Design the bed of a fixed-gantry milling frame, 120 a year. Datum: middle of the underside, x right, y back, z up. Columns stand at z 120, rails at z 117.

- Feet: six M20 x 1.5 screws from below, up to 41 mm deep, at x ±330, y -470, 117.5 and 470.
- Columns: 160 wide, 265 deep, centred on x ±438, backs at y 250. Their feet have M16 threads at x ±390 and ±478, y 22 and 207, and take 10 mm dowels at x ±434, y 210, and y 23 (right) or 38 (left).
- Table rails: 23 wide, 1,240 long, outer edges at x ±216.
- Ball screw: above x 0, a support block at each end; its nut hangs below z 120.

Table and work weigh 2,400 N, and the cut adds 2,000 N any way. Twist matters most. Four M16 rings lift the 460 kg frame.

Twist sets the section. Each side is a closed girder with 15 and 16 mm walls, a 20 mm roof and a 16 mm floor, some 35 times stiffer in twist than without the floor, core holes aside. Such hollows suit grey iron, sand cast round two cores; 120 a year carries the pattern. It is cast deck down, so dirt rises away from the rail seats.

The opening, about 345 x 1,010 mm, clears the nut and leaves 115 mm of deck at each end for the support blocks.

The rails sit on deck that overhangs the girder's wall. The full 4,400 N on one spot, 19.5 mm out, gives 14 MPa over 60 mm of 25 mm deck.

Ears 275 mm long carry the columns, which saves widening the whole bed. They are open below, so the M16 screws go straight up through a 28 mm deck, spot-faced to 24 mm. Rail seats and ears are milled, then ground.

The part in build123d (millimetres):

```python
"""Bed."""

import functools
import itertools
import math
from build123d import *

DRAFT, POCKET_DRAFT = 1, 1.5  # degrees
STOCK = 5  # on the faces that are milled
ROOT_R = 5
CELL_R = 12  # corners of the hidden hollows
RIB = 12
DRILL_POINT = 118
LEAD_IN = 0.5  # at the mouths of tapped and reamed holes
GROOVE_W, GROOVE_DEPTH = 2.5, 0.5  # at the foot of each rail's shoulder, for the wheel's and the rail's corner
BED_W, BED_L, BED_H = 720, 1240, 120
DECK = 25
OPENING_W, OPENING_L, OPENING_R = 345, 1010, 25
Y_SEAT_PITCH, Y_SEAT_W, Y_SEAT_DEPTH = 400, 32, 3  # each HGR25 rail, 23 wide, butts on its seat's outer shoulder, with wedge clamps in the 9 beside it
DRIVE_SEAT_W = 130  # on both ends of the deck, parallel to the rail seats: the Y screw's BF20 block in front, its BK20 block and motor bracket behind
DRIVE_SEAT_DEPTH = 0.5
EAR_SPAN, EAR_FRONT, EAR_L = 1040, -20, 275
EAR_DECK = 28
BED_WALL, END_WALL = 15, 20
LONG_WALL_X, LONG_WALL = 224, 16  # inner face and thickness
ROOF, FLOOR, FLOOR_Z = 20, 16, 6  # each side girder is a box closed against twist: two thicknesses and the floor's recess
FLOOR_HOLE_D, RIB_HOLE_D, RIB_HOLE_X = 40, 40, 266  # the girders' cores pass through these
FOOT_X, FOOT_END_Y, FOOT_BOSS_D = 330, 470, 44
RELIEF_FRONT, RELIEF_L, RELIEF_RAMP = -420, 380, 20  # an arch in each flank's skirt, below the girder's floor
HOIST_YS, HOIST_Z, HOIST_THREAD = (-FOOT_END_Y, 590), 88, 30  # M16 for four swivel hoist rings of 1 t in any direction, on sling legs of 1.5 m or more
HOIST_SEAT, HOIST_SEAT_DEPTH, HOIST_SEAT_R = 38, 3, 12.5  # a square flat for each ring's base, which is 36 across
HOIST_BOSS_X = 335  # in the girder's rear corner; the front thread lies in a foot's boss
CLAMP_D, CLAMP_HEAD_D, CLAMP_HEAD_DEPTH = 6.6, 18, 10  # holes by which a casting is screwed down for milling
EAR_BACK = EAR_FRONT + EAR_L
EAR_MID = EAR_FRONT + EAR_L / 2
BAY_W, BAY_L = BED_W / 2 - BED_WALL - LONG_WALL_X - LONG_WALL, BED_L - 2 * END_WALL
BAY_X, BAY_H = LONG_WALL_X + LONG_WALL + BAY_W / 2, BED_H - ROOF - FLOOR - FLOOR_Z
EAR_RIB_YS = (EAR_FRONT + BED_WALL - RIB / 2, EAR_BACK - BED_WALL + RIB / 2)
RIB_YS = (-FOOT_END_Y, (EAR_RIB_YS[0] - FOOT_END_Y) / 2, *EAR_RIB_YS, FOOT_END_Y)
FOOT_YS = (-FOOT_END_Y, EAR_MID, FOOT_END_Y)
FLOOR_HOLE_YS = [(a + b) / 2 for a, b in itertools.pairwise(sorted({-BED_L / 2, *RIB_YS, *FOOT_YS, BED_L / 2}))]
FEET = [(side * FOOT_X, y) for y in FOOT_YS for side in (-1, 1)]
HOIST_X = BED_W / 2 - HOIST_SEAT_DEPTH
HOISTS = [(side, y) for y in HOIST_YS for side in (-1, 1)]
Y_SHOULDER = (Y_SEAT_PITCH + Y_SEAT_W) / 2
COLUMN_GAP = 716
COLUMN_W = 160
COLUMN_SETBACK = 5  # from the ear's front and back edges
COLUMN_X = (COLUMN_GAP + COLUMN_W) / 2
COLUMN_BACK = EAR_BACK - COLUMN_SETBACK
BOLT_D = 16
BOLT_PITCH = 2
BOLT_CLEAR = 18
BOLT_SEAT_D, BOLT_GRIP = 26, 24  # its spot face under the ear's deck
BOLT_XS = (-48, 40)
BOLT_YS = (-43, -228)  # heel and toe, so that the column is held against tipping forward and back
PIN_PRESS_D = 9.98
PIN_SEAT = 22
PIN_VENT_D = 6.6
PIN_PILOT_D, PIN_PILOT_PAST = 9.8, 0.5  # the hole before the reamer
REAR_PIN_Y, FRONT_PIN_Y = -40, {-1: -212, 1: -227}  # left and right differ, so that neither column seats on the other's ear
CLAMP_YS = (-75, -130, -185)
PIN_X = sum(BOLT_XS) / 2
FOOT_BOLTS = [(x, y) for y in BOLT_YS for x in BOLT_XS]
EAR_PINS = [(side * (COLUMN_X + PIN_X), COLUMN_BACK + y) for side in (-1, 1) for y in (REAR_PIN_Y, FRONT_PIN_Y[side])]
CLAMP_HOLES = [(PIN_X, y) for y in CLAMP_YS]
LEVEL_D = 20
LEVEL_PITCH = 1.5
LEVEL_THREAD = 45
UP = (Align.CENTER, Align.CENTER, Align.MIN)
DOWN = (Align.CENTER, Align.CENTER, Align.MAX)


def on_ears(points):
    """Points of the right column, on the bed under both columns."""
    return [(side * (COLUMN_X + x), COLUMN_BACK + y) for side in (-1, 1) for x, y in points]


def from_above(points, z):
    return [Location((x, y, z)) for x, y in points]


def from_below(points, z):
    return [Location((x, y, z), (180, 0, 0)) for x, y in points]


def point_length(d):
    return d / 2 / math.tan(math.radians(DRILL_POINT / 2))


def tap_drill(d, pitch):
    return math.floor(10 * (d - pitch)) / 10


def drill_depth(thread, pitch):
    """The full diameter of a tapping drill goes two pitches past a blind thread."""
    return thread + 2 * pitch


def bore(*steps, mouth=0.0, pointed=True):
    """A hole from z = 0 downward through (diameter, depth) steps, with a chamfered mouth and a drill's point."""
    outline, top = [(0, 0)], 0
    for d, depth in steps:
        outline += [(d / 2 + mouth, 0), (d / 2, -mouth)] if mouth and not top else [(d / 2, -top)]
        outline.append((d / 2, -depth))
        top = depth
    outline.append((0, -top - pointed * point_length(steps[-1][0])))
    with BuildPart() as hole:
        with BuildSketch(Plane.XZ):
            Polygon(*outline, align=None)
        revolve()
    return hole.part


def tapped(d, pitch, thread, mouth=LEAD_IN):
    return bore((d, thread), (tap_drill(d, pitch), drill_depth(thread, pitch)), mouth=mouth)


def back_faced(d, seat_d, grip):
    """A screw's hole through a cast plate, spot-faced on the far side."""
    return bore((d, grip), (seat_d, grip + STOCK), pointed=False)


def reamed(d, depth):
    return bore((d, depth), (PIN_PILOT_D, depth + PIN_PILOT_PAST), mouth=LEAD_IN)


def pin_seat(plate):
    """A dowel's tight hole, with its vent on through the plate."""
    steps = reamed(PIN_PRESS_D, PIN_SEAT)
    with BuildPart() as hole:
        add(steps)
        Cylinder(PIN_VENT_D / 2, plate + STOCK, align=DOWN)
    return hole.part


def pocket(mouth, depth, draft):
    """The sand that forms a cast pocket: drafted from its mouth, rounded at its floor."""
    with BuildPart() as sand:
        extrude(mouth, depth, taper=draft)
        floor = sand.faces().sort_by(Axis(mouth.center(), mouth.normal_at()))[-1]
        fillet(floor.edges(), ROOT_R)
    return sand.part


def bed_pockets():
    """The open hollows under the bed: one down the middle, one in each ear, and a shallow one under each girder."""
    rim = Plane.XY.offset(-STOCK)
    with BuildSketch(rim) as middle:
        RectangleRounded(2 * LONG_WALL_X, BAY_L, CELL_R)
    with BuildSketch(rim) as ear:
        with Locations((BED_W / 2, EAR_MID)):
            RectangleRounded((EAR_SPAN - BED_W) / 2 - BED_WALL, EAR_L - 2 * BED_WALL, CELL_R, align=(Align.MIN, Align.CENTER))
    right = [pocket(ear.sketch.face(), STOCK + BED_H - EAR_DECK, POCKET_DRAFT), pocket(girder_plan(rim)[0], STOCK + FLOOR_Z, POCKET_DRAFT)]
    return [pocket(middle.sketch.face(), STOCK + BED_H - DECK, POCKET_DRAFT), *right, *(sand.mirror(Plane.YZ) for sand in right)]


def girder_plan(plane, rib_ys=(), bosses=()):
    """The room between the right girder's walls, round the bosses and between the ribs."""
    with BuildSketch(plane) as plan:
        with Locations((BAY_X, 0)):
            Rectangle(BAY_W, BAY_L)
        for y in rib_ys:
            with Locations((BAY_X, y)):
                Rectangle(BAY_W, RIB, mode=Mode.SUBTRACT)
        with Locations(*[(FOOT_X, y) for y in FOOT_YS], *bosses):
            Circle(FOOT_BOSS_D / 2, mode=Mode.SUBTRACT)
        fillet(plan.vertices(), CELL_R)
    return plan.sketch.faces()


def floor_holes():
    """The right girder's seven core holes, on the inside of its floor."""
    with BuildSketch(Plane.XY.offset(FLOOR_Z + FLOOR).reverse()) as holes:
        with Locations([(BAY_X - ROOT_R, -y) for y in FLOOR_HOLE_YS]):
            Circle(FLOOR_HOLE_D / 2)
    return holes.sketch


@functools.cache
def girder_hollow():
    """The room inside the right girder: six bays, joined through five ribs and open through the floor."""
    middle = Plane.XY.offset(BED_H - ROOF - BAY_H / 2)
    halves = [pocket(bay, BAY_H / 2, DRAFT) for bay in girder_plan(middle, RIB_YS, [(HOIST_BOSS_X, HOIST_YS[1])])]
    holes = floor_holes()
    with BuildPart() as hollow:
        add(halves)
        mirror(about=middle)
        with Locations(middle * Location((RIB_HOLE_X, 0, 0), (90, 0, 0))):
            Cylinder(RIB_HOLE_D / 2, 2 * FLOOR_HOLE_YS[-1])
        extrude(holes, FLOOR, taper=POCKET_DRAFT)
    return hollow.part


@functools.cache
def bed_body():
    """The bed's outside as cast, deck down: two side girders, joined by the end walls and the deck, and two ears."""
    hollows = bed_pockets()
    with BuildPart() as body:
        with BuildSketch(Plane.XY.offset(BED_H + STOCK).reverse()) as plan:
            Rectangle(BED_W, BED_L)
            with Locations((0, -EAR_MID)):
                Rectangle(EAR_SPAN, EAR_L)
            fillet(plan.vertices(), ROOT_R)
        extrude(amount=BED_H + 2 * STOCK, taper=DRAFT)
        add(hollows, mode=Mode.SUBTRACT)
        # The long opening, into which the table's ball nut and its bracket dip
        with BuildSketch(Plane.XY.offset(BED_H - DECK)):
            RectangleRounded(OPENING_W, OPENING_L, OPENING_R)
        extrude(amount=DECK + STOCK, taper=DRAFT, mode=Mode.SUBTRACT)
        # The arch in each flank's skirt
        with BuildSketch(Plane.YZ.offset(BAY_X), Plane.YZ.offset(-BAY_X - BAY_W)) as relief:
            with Locations((RELIEF_FRONT + RELIEF_L / 2, -STOCK)):
                Trapezoid(RELIEF_L, FLOOR_Z + STOCK, RELIEF_RAMP, align=(Align.CENTER, Align.MIN))
            fillet(relief.vertices().group_by(Axis.Y)[-1], CELL_R)
        extrude(amount=BAY_W, mode=Mode.SUBTRACT)
    return body.part


body, hollow = bed_body(), girder_hollow()
bolt_hole = back_faced(BOLT_CLEAR, BOLT_SEAT_D, BOLT_GRIP)
pin_hole = pin_seat(EAR_DECK)
clamp_head, clamp_hole = bore((CLAMP_HEAD_D, CLAMP_HEAD_DEPTH)), bore((CLAMP_D, EAR_DECK))
foot_hole = tapped(LEVEL_D, LEVEL_PITCH, LEVEL_THREAD)
hoist_hole = tapped(BOLT_D, BOLT_PITCH, HOIST_THREAD)
with BuildPart() as bed:
    add(body)
    add([hollow, hollow.mirror(Plane.YZ)], mode=Mode.SUBTRACT)
    # Deck, ears and underside milled flat; two rail seats sunk into the deck
    Box(EAR_SPAN, BED_L, BED_H, align=UP, mode=Mode.INTERSECT)
    with BuildSketch(Plane.XY.offset(BED_H)):
        with GridLocations(Y_SEAT_PITCH, 0, 2, 1):
            Rectangle(Y_SEAT_W, BED_L)
    extrude(amount=-Y_SEAT_DEPTH, mode=Mode.SUBTRACT)
    # The groove at each seat's outer shoulder
    with BuildSketch(Plane.XY.offset(BED_H - Y_SEAT_DEPTH)):
        with GridLocations(2 * Y_SHOULDER - GROOVE_W, 0, 2, 1):
            Rectangle(GROOVE_W, BED_L)
    extrude(amount=-GROOVE_DEPTH, mode=Mode.SUBTRACT)
    # The Y drive's seats, one at each end of the opening
    with Locations((0, 0, BED_H)):
        Box(DRIVE_SEAT_W, BED_L, DRIVE_SEAT_DEPTH, align=DOWN, mode=Mode.SUBTRACT)
    # The columns' bolts and pins
    with Locations(from_above(on_ears(FOOT_BOLTS), BED_H)):
        add(bolt_hole, mode=Mode.SUBTRACT)
    with Locations(from_above(EAR_PINS, BED_H)):
        add(pin_hole, mode=Mode.SUBTRACT)
    # Holes for clamping, feet and hoist rings
    with Locations(from_above(on_ears(CLAMP_HOLES), BED_H)):
        add(clamp_head, mode=Mode.SUBTRACT)
        add(clamp_hole, mode=Mode.SUBTRACT)
    with Locations(from_below(FEET, 0)):
        add(foot_hole, mode=Mode.SUBTRACT)
    with BuildSketch(Plane.XY.offset(HOIST_Z)):
        with Locations([(side * (HOIST_X + HOIST_SEAT_R), y) for side, y in HOISTS]):
            SlotCenterToCenter(HOIST_SEAT, 2 * HOIST_SEAT_R, rotation=90)
    extrude(amount=HOIST_SEAT / 2, both=True, mode=Mode.SUBTRACT)
    with Locations([Location((side * HOIST_X, y, HOIST_Z), (0, side * 90, 0)) for side, y in HOISTS]):
        add(hoist_hole, mode=Mode.SUBTRACT)

result = bed.part
```
